- Keeps a gripper finger parallel as it opens; one for each finger, mirrored.
- Datum: the pin on the gripper's frame; forward along the gripper, inward towards the other finger.
- Turns on two sleeves of Ø3.97: one at the datum, one on the finger 34 away.
- Travel: from 13° inward to 63° outward of straight ahead.
- Passes fixed posts of Ø6 that cross its plane, the nearest centred 2.5 and 12.5 forward, both 6.35 inward.
- Each sleeve leaves 2.2 of height.
- Load: up to 270 N along the line of the pins, either way, with the servo stalled and one finger blocked at its tip, fully open.
- Indoors, dry.
- 2,000 a year.

A straight bar is the obvious link, but it does not fit. At 13° inward the line between the pins passes 3.4 mm from the farther post's centre. Half of a 5 mm bar and half the post need 5.5 mm. Bowing the bar outward by 3 mm in the middle leaves about 0.7 mm of air.

The bow adds bending. At 270 N the middle sees 270 / (5 × 2) + 270 × 3 / (2 × 5² / 6) = 124 MPa, and 5052-H32 aluminium yields near 190 MPa.

The link is laser-cut from 2 mm sheet, which leaves 0.2 mm of play in height, and anodised. Its eyes are 7 mm across; a larger one would soon touch the nearer post, which clears it by 0.3 mm.

Both eyes are reamed to 4 mm in one jig. That gives 0.03 mm of play on the sleeves and keeps the 34 mm spacing, on which the finger's direction depends. Turned over, the same part serves the other finger.

The model, in FreeCAD:

```python
"""Lower link."""

import FreeCAD as App
import Part
from FreeCAD import Vector

SHEET = 2
CRANK_L = 34
LINK_W, LINK_EYE = 5, 7
LINK_BOW = 3  # outward, towards +y, to pass the fixed posts
PIVOT = 4

ends = [Vector(0, 0, 0), Vector(-CRANK_L, 0, 0)]
middle = Vector(-CRANK_L / 2, LINK_BOW, 0)

# The bowed strip, between two concentric arcs
radius = ((CRANK_L / 2) ** 2 + LINK_BOW ** 2) / (2 * LINK_BOW)
centre = middle - Vector(0, radius, 0)
points = [ends[0], middle, ends[1]]
outer = [centre + (p - centre) * ((radius + LINK_W / 2) / radius) for p in points]
inner = [centre + (p - centre) * ((radius - LINK_W / 2) / radius) for p in points]
outline = Part.Wire([
    Part.Arc(*outer).toShape(),
    Part.LineSegment(outer[2], inner[2]).toShape(),
    Part.Arc(inner[2], inner[1], inner[0]).toShape(),
    Part.LineSegment(inner[0], outer[0]).toShape(),
])
strip = Part.Face(outline).extrude(Vector(0, 0, SHEET))

# Round eyes, each with its seam towards the strip
eye = Part.makeCylinder(LINK_EYE / 2, SHEET, ends[1])
other_eye = eye.rotated(Vector(-CRANK_L / 2, 0, 0), Vector(0, 0, 1), 180)
link = strip.multiFuse([eye, other_eye]).removeSplitter()

for end in ends:
    link = link.cut(Part.makeCylinder(PIVOT / 2, SHEET + 2, end - Vector(0, 0, 1)))

result = link
Part.show(result)
```
